- Needed: 180,000 a year, three to a tripod.
- It joins the top tube of a leg to the tripod's hub and is the leg's hinge. All sizes are from the hinge axis.
- Hub side: a fork with cheeks 13 mm apart, rounded at 9 mm radius, its root 11.3 mm from the axis. An M4 screw draws the cheeks together until the leg drags with 0.4 N·m. The leg swings from 2 to 21.5 degrees outward.
- Leg side: an aluminium tube, 20 mm outside and 18 mm inside, with a groove 1.5 mm deep on the side that faces the tripod's centre. Its end is 11 mm below the axis. A 2.5 mm hole in the groove, 16 mm below the axis, takes a pin 5 mm long. The next tube slides inside this one; pushed home, its top is 34 mm below the axis.
- Worst load: 85 N at the hinge, when someone leans on the tripod.
- The leg must not rock in the cap. Use is outdoors, from -10 to +40 °C.

The cap has to grip a thin tube without rocking and stand being squeezed by the hinge screw for years. Glass-filled nylon, PA6-GF30, is stiff enough and moulds in one shot.

The tube's end sits between an outer socket 9.5 mm deep and a spigot that reaches 22 mm inside. Three narrow ribs on the spigot stand 0.15 mm over the bore, and the tube shaves them to fit. They have no draft at their crests, so they bear along their whole length. The spigot is slotted where the tube's groove comes inward. The pin's hole is drilled through the socket wall after moulding.

The tongue is 13 mm thick at the hinge, to fill the fork, and rounded to 10.9 mm, which clears the root by 0.4 mm. It is hollow, with side walls of about 2.5 mm, so that it cools faster than a solid one. Its ends are still 4.5 mm thick, since the core has to come up through the spigot's bore. Its crown is 4.1 mm thick, since the core is flat on top and its edge already comes within 1.8 mm of the rounding. Ends and crown cool last, and the mould must hold its pressure until they set, or they will sink. On the two side walls and a 4.1 mm hole, 85 N gives 85 / (2 × 2.5 × 4.1) = 4.1 MPa.

The part in CadQuery (millimetres):

```python
"""Leg cap."""

from math import radians, tan
import cadquery as cq

DRAFT = 0.6
SLOPE = tan(radians(DRAFT))
LAND, GRIP_FIT = 2, 0.035  # the straight band of a moulded seat, and how tight it is a side
CRUSH = 0.15  # a spigot's ribs stand this far out, and the tube shaves them to its bore
TUBE_R = (10, 8.1, 6.2, 4.3)  # outside radii of the leg's four tubes; the first is the top tube, which this cap holds
TUBE_WALL = 1
GROOVE_AT, GROOVE_DEEP = 11, 1.5  # keeps nested tubes from turning
TUBE_TOP = (11, 34, 46, 58)
CAP_R = 11.2
CAP_END = 20.5
LUG_R = 9
FORK_IN = 6.5
CAP_SPIGOT_R, CAP_SPIGOT_BORE_R, CAP_SPIGOT_END = 8.75, 6.6, 33  # reaches 22 into the top tube
HINGE_D = 4.1
CROSS_PIN_D = 2.5
CROSS_PIN_L = 5
CAP_PIN_AT = 16


def cone(r, r_end, start, end, x=0):
    """An upright cone between two levels."""
    way = cq.Vector(0, 0, 1 if end > start else -1)
    return cq.Workplane(obj=cq.Solid.makeCone(r, r_end, abs(end - start), cq.Vector(x, 0, start), way))


def wedge(x0, x1, wide, wide_end, start, end):
    """A bar from x0 to x1 whose half width changes between two levels."""
    return (
        cq.Workplane("YZ", origin=(x0, 0, 0))
        .polyline([(-wide, start), (wide, start), (wide_end, end), (-wide_end, end)])
        .close()
        .extrude(x1 - x0)
    )


def straight_ribs(crest, back, root, tip, angles=(0, 120, 240)):
    """Narrow ribs along z whose crests have no draft, so that they keep a tube from rocking."""
    wide = 0.2 + SLOPE * abs(tip - root)
    rib = wedge(min(crest, back), max(crest, back), wide, 0.2, root, tip)
    return [rib.rotate((0, 0, 0), (0, 0, 1), a) for a in angles]


def tube_seat(r, floor, mouth):
    """A grooved socket: a straight band at the floor, then draft to the mouth."""
    grip = r - GRIP_FIT
    ridge_r = GROOVE_AT + GROOVE_DEEP - grip
    band = floor - LAND
    spread = (band - mouth) * tan(radians(0.8))
    seat = (
        cq.Workplane("XY", origin=(0, 0, floor))
        .circle(grip)
        .extrude(-LAND)
        .union(cone(grip, grip + spread, band, mouth))
    )
    ridge = (
        cq.Workplane("XY", origin=(-GROOVE_AT, 0, floor))
        .circle(ridge_r)
        .extrude(-LAND)
        .union(cone(ridge_r, ridge_r - spread, band, mouth, x=-GROOVE_AT))
    )
    seat = seat.cut(ridge)
    for rib in straight_ribs(r, r + 1, floor, mouth):
        seat = seat.cut(rib)
    return seat


def leg_cap_blank():
    """Its origin is on the hinge. The hollow tongue turns in the hub's fork, and the top tube sits between socket and spigot."""
    floor = -TUBE_TOP[0]

    # spigot, slotted on the groove's side
    thin = (CAP_SPIGOT_END + floor) * tan(radians(1))
    spigot = (
        cone(CAP_SPIGOT_R, CAP_SPIGOT_R - thin, floor, -CAP_SPIGOT_END)
        .cut(cone(CAP_SPIGOT_BORE_R, CAP_SPIGOT_BORE_R + thin, floor, -CAP_SPIGOT_END))
        .cut(wedge(-CAP_R, 0, 3, 3 + thin, floor, -CAP_SPIGOT_END))
    )

    # hollow of the tongue
    hollow_r, hollow_top = CAP_SPIGOT_BORE_R - 0.1, 6.5
    narrow = (hollow_top - floor) * SLOPE
    hollow = cone(hollow_r, hollow_r - narrow, floor, hollow_top).intersect(
        wedge(-CAP_R, CAP_R, 4, 4 - narrow, floor, hollow_top)
    )

    # round-topped body
    side_r = CAP_R - 0.3
    profile = (
        cq.Workplane("XZ")
        .moveTo(side_r, 0)
        .threePointArc((0, side_r), (-side_r, 0))
        .lineTo(-12, -CAP_END)
        .lineTo(12, -CAP_END)
        .close()
        .extrude(15, both=True)
    )
    cap = cone(CAP_R + 0.2, CAP_R - 0.15, -CAP_END, CAP_R - 0.6).intersect(profile)

    # cheeks of the tongue
    lug_r = LUG_R + 0.3
    for side in (1, -1):
        cheek = cq.Plane(origin=(0, side * FORK_IN, 0), xDir=(1, 0, 0), normal=(0, -1, side * -SLOPE))
        lug = (
            cq.Workplane(cheek)
            .moveTo(-15, -lug_r)
            .lineTo(0, -lug_r)
            .threePointArc((lug_r * 0.5**0.5, -lug_r * 0.5**0.5), (lug_r, 0))
            .lineTo(15, 0)
            .lineTo(15, 15)
            .lineTo(-15, 15)
            .close()
            .extrude(-side * 8)
        )
        cap = cap.cut(lug)

    cap = cap.cut(tube_seat(TUBE_R[0], floor, -CAP_END)).union(spigot)
    for rib in straight_ribs(TUBE_R[0] - TUBE_WALL + CRUSH, CAP_SPIGOT_R - 1, floor, -CAP_SPIGOT_END):
        cap = cap.union(rib)
    hinge = cq.Workplane("XZ").circle(HINGE_D / 2).extrude(15, both=True)
    return cap.cut(hollow).cut(hinge)


blank = leg_cap_blank()
cross_pin = (
    cq.Workplane("YZ", origin=(-CAP_R - 1, 0, -CAP_PIN_AT))
    .circle(CROSS_PIN_D / 2)
    .extrude(CROSS_PIN_L + 1)
)

result = blank.cut(cross_pin)
```
